Current must pass from a fixed terminal to a contact stem that moves up and down beside it, inside a 24 kV switch pole. Distances count forward from the pole's axis, heights from the terminal's centreline.

- Terminal: flat face 61 mm forward, looking back at the axis. Two M8 screws, 17 mm apart, 25 mm up.
- Stem clamp: flat face 20 mm forward, looking forward. Two M8 screws, 31 mm apart, 26.5 mm up with the contacts open.
- Each pair of screws ends in a nut plate, 9.5 mm thick and 50 x 16 mm, between the two faces.
- The clamp rises 12 mm, later up to 15 mm, 10,000 times.
- 630 A continuously, 25 kA for 1 s, 63 kA peak.
- Room: 56 mm wide, up to 64 mm forward, from 12 to 81 mm high.
- Still, dry air.
- 1,500 a year.

Both faces look at each other across 41 mm, so the lead is an upturned U whose bend rolls as the clamp rises. It stands 55 mm high, with its crown 72 mm up; that leaves 9 mm for the bend to climb.

The section is 50 x 6.35 mm, or 317 mm². That gives 2.0 A/mm² at 630 A, and about 36 K of warming in 1 s at 25 kA. A solid strip of this thickness would strain by 3.2 / 17.2 = 19% as it rolls. So it is a packet of 127 copper foils, each 0.05 mm thick: from straight to the 14 mm inner radius, a foil strains by only 0.025 / 14 = 0.18%.

The foils are bent loose, so that they can slide, and then welded into solid pads at the ends. Each pad has two 8.5 mm holes. The pads bear with their outer faces: opposite currents in the legs push them apart, so a fault presses both joints together.

CAD program (OpenSCAD, mm):

```openscad
// Flexible lead. Laminated copper: 127 foils of 0.05 that slide on each other between two solid pads; z = 0 is the lower terminal's axis.

$fn = 192;

PLATE = 6.35;
LOWER_Z = 205;
NOSE_Y = 61;
NOSE_SCREW_X = 8.5;
NOSE_SCREW_Z = 25;
CLAMP_Z = 222;
CLAMP_Y = 20;
CLAMP_SCREW_X = 15.5;
CLAMP_SCREW_Z = 9.5;
LEAD_W = 50;
LEAD_CROWN = 277;
LEAD_R = 14;
LEAD_HOLE = 8.5;

foot = CLAMP_Z - LOWER_Z;
crown = LEAD_CROWN - LOWER_Z;
eps = 0.01;

// An arch with rounded shoulders, inset from the lead's outer face.
module arch(inset, r, bottom) {
    left = -NOSE_Y + inset;
    right = -CLAMP_Y - inset;
    top = crown - inset;
    hull() {
        for (y = [left + r, right - r])
            translate([y, top - r]) circle(r);
        translate([left, bottom]) square([right - left, top - r - bottom]);
    }
}

// The section of the bent sheet, y across and z up.
module folded() {
    difference() {
        arch(0, LEAD_R + PLATE, foot);
        arch(PLATE, LEAD_R, foot - 1);
    }
}

// A pair of screw holes through the leg whose middle is at y.
module screw_holes(x, y, z) {
    for (s = [-1, 1])
        translate([s * x, y, z])
            rotate([90, 0, 0])
                cylinder(d = LEAD_HOLE, h = PLATE + 2 * eps, center = true);
}

difference() {
    rotate([90, 0, 90])
        linear_extrude(LEAD_W, center = true) folded();
    screw_holes(NOSE_SCREW_X, -NOSE_Y + PLATE / 2, NOSE_SCREW_Z);
    screw_holes(CLAMP_SCREW_X, -CLAMP_Y - PLATE / 2, foot + CLAMP_SCREW_Z);
}
```
